An upright is needed for the base frame of a 900 kg packing machine that stands indoors and is levelled on screw feet. Measured from the top of its 80 mm square foot plate, the mild steel top rails lie at 705 mm, and 80 mm square floor rails butt against two of its faces from -15 to +65 mm; an M20 foot stem may rise up to 55 mm on its axis. On an uneven floor two diagonal uprights may carry the whole machine, 4.4 kN each, and 100 are needed a year.

The upright has to join square rails flush, carry 4.4 kN and leave its middle free for the foot's stem. Square tube does all three. I use 80 x 80 x 5 mm in S235, which matches the rails' width and welds to them without special care.

The section has about 1,470 mm², so 4.4 kN gives only 3 MPa. Strength does not set the size; flush faces and wide weld seams do. The 70 mm hollow clears the M20 stem easily.

Both ends are sawn square at 705 mm, one for the foot plate and one for the rails above. There are no holes or notches, so the same piece fits every corner, either way up. The saw's length stop is the only setting that matters, because unequal lengths would twist the frame.

The part in CadQuery (millimetres):

```python
"""Leg."""

import cadquery as cq

FRAME_H = 975
TUBE, TUBE_WALL, TUBE_R = 80, 5, 6
LEG_Z = 170
PAD_T = 20
TOP_Z = FRAME_H - TUBE


def box_tube(length, side=TUBE, wall=TUBE_WALL, r=TUBE_R):
    """Square tube along Z."""
    bore = (
        cq.Workplane("XY")
        .box(side - 2 * wall, side - 2 * wall, length, centered=(True, True, False))
        .edges("|Z")
        .fillet(r - wall)
    )
    return (
        cq.Workplane("XY")
        .box(side, side, length, centered=(True, True, False))
        .edges("|Z")
        .fillet(r)
        .cut(bore)
    )


result = box_tube(TOP_Z - LEG_Z - PAD_T)
```
